In our cooler's condenser, hot refrigerant crosses a stack of aluminium fins ten times. Your part makes two neighbouring passes, 21 mm between centres, and the turn that joins them at the right end. Each unit takes five, so we need 15,000 a year.

It is pushed in from the right through 7 mm holes in two end plates and the fins, then expanded from inside until it grips them all. The plates are 1 mm thick and 222 mm apart between their inner faces. Beyond the right plate 25 mm is free.

On the left both mouths stand 5 mm outside the plate. Connecting tubes of 6 mm outside diameter enter them 10 mm deep and are brazed, with 0.1 mm of gap all round.

The refrigerant condenses at about 64 °C; the tube has to hold 24 bar. Heat has to pass through to the fins easily.

One bent tube replaces two straight ones and a pair of brazed joints at the right end. Soft copper suits every step: it bends tightly, expands without splitting, brazes and conducts heat.

The 7 mm holes and the 6 mm connecting tubes with their 0.1 mm gap leave a bore of 6.2 mm and a wall of 0.4 mm. These are the sizes after expansion, mouths included. Made to them, the hairpin would not push through the 7 mm holes, so the program draws it as it goes in: bent from tube 6.8 mm outside with a wall of 0.41 mm, which leaves 0.1 mm of play all round. Expansion also shortens the legs. The tube's mean diameter grows from 6.39 to 6.6 mm, or 3.3%; about half of that comes out of the length, nearly 4 mm in 229 mm, and the rest out of the wall. The legs are therefore drawn 4 mm longer; a first coil shows the exact length to cut. At 24 bar the hoop stress in the straight legs is 2.4 MPa x 6.2 / (2 x 0.4) = 19 MPa. The bend is not expanded; on its outside the wall stretches to some 0.3 mm, which gives about 24 MPa. Annealed copper yields at 35 MPa or more.

The legs are 233.5 mm long before expansion: 4 mm for the shortening, 5 mm of stub, 224 mm across the plates, and 0.5 mm more so that the curve starts outside the right plate and only straight tube lies in its hole. The bend's radius follows from the 21 mm centres: 10.5 mm, or 1.5 diameters. It stands 14.4 mm off the plate.

The part in OpenSCAD (millimetres):

```openscad
// Condenser hairpin, drawn as it goes into the coil, before its legs are expanded.

$fn = 96;

SHEET = 1;
PLENUM_X = 111;
COIL_TUBE = 7;        // the holes, and the legs once expanded
HAIRPIN_PLAY = 0.1;   // all round, to push it in
HAIRPIN_WALL = 0.41;  // expansion thins it to 0.4
SHORTENING = 4;       // what expansion takes from each leg
TUBE_PITCH = 21;
TUBE_STUB = 5;
CONDENSER = [5, 2 * PLENUM_X];
HAIRPIN_EXTRA = TUBE_STUB + 2 * SHEET + 0.5;
d = COIL_TUBE - 2 * HAIRPIN_PLAY;
wall = HAIRPIN_WALL;
leg = CONDENSER[1] + HAIRPIN_EXTRA + SHORTENING;

r = TUBE_PITCH / 2;
eps = 0.01;

// A solid U of round bar: two legs running back from the bend
module hairpin(bar_d, length) {
    translate([leg, 0, 0]) {
        for (y = [-r, r])
            translate([0, y, 0])
                rotate([90, 0, -90])
                    linear_extrude(height = length)
                        circle(d = bar_d);
        rotate([0, 0, -90])
            rotate_extrude(angle = 180)
                translate([r, 0])
                    circle(d = bar_d);
    }
}

difference() {
    hairpin(d, leg);
    hairpin(d - 2 * wall, leg + eps);
}
```
